A raised trim plate for the outside of a robot's upper arm, covering part of the seam between the arm's front and rear shells. Datum: the shoulder's centre; sizes run down the arm.

- Arm surface: nearly elliptical. Half width 37 mm at 50 mm down, where its middle lies 3 mm outboard, 44 mm at 88 and 43 mm at 130; half depth 39, 43 and 42 mm.
- Fixing point: a round socket shared by both shells, its axis pointing straight outboard, 89 mm down. Bore 21 mm, measured from 44 mm outboard; 11.5 mm deep it opens into the arm's hollow.
- Above it is a ball of 54 mm radius; the arm ends 177 mm down.
- No visible fasteners. It goes on last, by hand, and stays on when a sleeve or bag brushes it.
- One shape for both arms.
- 240 a year.

With no screws allowed and an undercut socket waiting, the plate snaps in. Four fingers enter the 21 mm bore, each with a barb that stands 0.75 mm proud of it. The barb leads in at 29°, so a thumb can press it home, and holds at about 60°. The fingers taper from about 1.8 mm at the root to about 1 mm, which spreads the bending along them.

The fingers' outer radius is 10.3 mm, which gives 0.2 mm of play all round in the bore. Sintered parts vary by 0.2 mm or more, and two of them form this bore, so with only 0.05 mm of play many plates would jam before they are home.

The plate measures 58 × 86 mm, from 46 to 132 mm down, with the socket at mid-height so that neither end lifts first. It follows the arm's surface with a gap of 0.15 mm, and its outer face lies 4 mm off the arm. The lower corners are rounded to 18 mm. Front and rear are symmetrical, so it can be turned half round for the other arm.

The curved underside and the barbs behind it come in one piece from sintered PA12, which is also tough enough for thin fingers. It is painted like the arm.

The model, in CadQuery:

```python
"""Arm plate. The raised plate on the outside of the upper arm.

From the shoulder's centre, x runs outboard and z up the arm, so sizes down the arm are negative here."""

import math
import cadquery as cq

BOND = 0.15  # gap between plate and arm
BALL_R = 54
SNAP = dict(bore=21, catch=11.5, end=13.8, barb=0.75, finger=1.05, root=2)  # socket and fingers
UPPER = [(-20, 34, 36, 36, 2, 2, 0, 3), (-50, 37, 39, 39, 2.1, 2.1, 0, 3), (-88, 44, 43, 43, 2.2, 2.2, 0, 0), (-130, 43, 42, 42, 2.2, 2.2, 0, 0),
         (-162, 41, 41, 41, 2.1, 2.1, 0, 0), (-172, 39, 39, 39, 2, 2, 0, 0), (-180, 34, 34, 34, 2, 2, 0, 0)]
PLATE = dict(z=(-132, -46), w=58, thick=4, snap=(44, 0, -89))


class Skin:
    """A smooth skin through rows of level sections, and the solids that lie a given depth inside it."""

    def __init__(self, rows):
        self.rows = sorted(rows)
        pairs = list(zip(self.rows, self.rows[1:]))
        steps = [math.hypot(b[0] - a[0], max(abs(v - u) for u, v in zip(a[1:4], b[1:4]))) for a, b in pairs]
        rates = [[(v - u) / h for u, v in zip(a, b)] for (a, b), h in zip(pairs, steps)]
        self.slopes, self.run = [rates[0], *rates], [sum(steps[:k]) for k in range(len(steps) + 1)]
        for _ in range(30):  # settles to a cubic spline, whose curvature has no steps
            for k, (h, g) in enumerate(zip(steps, steps[1:])):
                self.slopes[k + 1] = [((3 * p - a) * g + (3 * q - b) * h) / (2 * (h + g)) for p, q, a, b in zip(rates[k], rates[k + 1], self.slopes[k], self.slopes[k + 2])]
            for end, near in ((0, 1), (-1, -2)):
                self.slopes[end] = [2 * p - a for p, a in zip(rates[end], self.slopes[near])]

    def on(self, s, turn):
        k = min(max(sum(start <= s for start in self.run) - 1, 0), len(self.rows) - 2)
        h = self.run[k + 1] - self.run[k]
        t = (s - self.run[k]) / h
        wa, wp, wb, wq = (1 + 2 * t) * (1 - t) ** 2, t * (1 - t) ** 2 * h, t * t * (3 - 2 * t), t * t * (t - 1) * h
        z, half, front, rear, full_front, full_rear, y, x = (wa * a + wp * p + wb * b + wq * q for a, b, p, q in zip(*self.rows[k:k + 2], *self.slopes[k:k + 2]))
        across, ahead = math.sin(math.radians(turn)), math.cos(math.radians(turn))
        deep, n = (front, full_front) if ahead > 0 else (rear, full_rear)
        r = (abs(across) ** n + abs(ahead) ** n) ** (-1 / n)
        return x + half * across * r, y - deep * ahead * r, z

    def facing(self, s, turn):
        u, v = ([b - a for a, b in zip(self.on(s - e, turn - f), self.on(s + e, turn + f))] for e, f in ((0, 0.01), (0.01, 0)))
        n = (u[1] * v[2] - u[2] * v[1], u[2] * v[0] - u[0] * v[2], u[0] * v[1] - u[1] * v[0])
        return tuple(c / math.hypot(*n) for c in n)

    def point(self, s, turn, depth=0):
        return tuple(p - depth * n for p, n in zip(self.on(s, turn), self.facing(s, turn))) if depth else self.on(s, turn)

    def station(self, z, turn, depth=0):
        """How far up the rows the skin reaches the height z."""
        low, high = 0, self.run[-1]
        below, above = (self.point(s, turn, depth)[2] - z for s in (low, high))
        if below >= 0 or above <= 0:
            return low if below >= 0 else high
        while True:
            s = (low * above - high * below) / (above - below)
            miss = self.point(s, turn, depth)[2] - z
            if abs(miss) < 0.002:
                return s
            low, below, high, above = (s, miss, high, above * 0.8) if miss < 0 else (low, below * 0.8, s, miss)

    def level(self, z, turn, depth=0):
        return (*self.point(self.station(z, turn, depth), turn, depth)[:2], z)

    def heights(self, z0, z1, depth, count):
        low, high = self.station(z0, 90, depth), self.station(z1, 90, depth)
        return [z0, *(self.point(low + (high - low) * k / count, 90, depth)[2] for k in range(1, count)), z1]

    def ring(self, z, depth=0, around=20):
        points = [cq.Vector(*self.level(z, 180 + 360 * k / around, depth)) for k in range(around)]
        return cq.Wire.assembleEdges([cq.Edge.makeSpline(points, periodic=True, parameters=list(range(around + 1)))])

    def solid(self, z0, z1, depth=0, count=6):
        return cq.Solid.makeLoft([self.ring(z, depth) for z in self.heights(z0, z1, depth, count)])


upper_skin = Skin(UPPER)


def fingers(profile, headings, width):
    """Strips of a turned profile, width degrees wide."""
    strip = cq.Workplane("XZ").polyline(profile).close().revolve(width, (0, 0, 0), (0, 1, 0))
    return [strip.rotate((0, 0, 0), (0, 0, 1), heading - width / 2) for heading in headings]


def snap_fingers(place):
    """Four tapered fingers down -z, each with a barb that leads in at 29 degrees and holds at 60."""
    r, catch, end = SNAP["bore"] / 2 - 0.2, -SNAP["catch"], -SNAP["end"]  # 0.2 of play, as two sintered shells form the bore
    tip, back = SNAP["bore"] / 2 + SNAP["barb"], r - SNAP["finger"]
    profile = [(r, 2), (r, catch + 0.11), (tip, catch - 0.4), (r - 0.1, end), (back, end), (back, catch), (r - SNAP["root"], 2)]
    return [cq.Workplane(obj=finger.val().moved(place)) for finger in fingers(profile, (45, 135, 225, 315), 36)]


PLATE_SNAP = cq.Location(cq.Plane(origin=PLATE["snap"], xDir=(0, 1, 0), normal=(1, 0, 0)))

low, high = PLATE["z"]
piece = (
    cq.Workplane("YZ")
    .workplane(offset=15)
    .center(0, (low + high) / 2)
    .rect(PLATE["w"], high - low)
    .extrude(40)
    .edges("|X and <Z")
    .fillet(18)
    .intersect(cq.Workplane(obj=upper_skin.solid(low - 6, high + 6, -PLATE["thick"])))
    .cut(cq.Workplane(obj=upper_skin.solid(low - 4, high + 4, -BOND)))
    .cut(cq.Workplane("XY").sphere(BALL_R + 0.8))
)
for finger in snap_fingers(PLATE_SNAP):
    piece = piece.union(finger)

result = piece
```
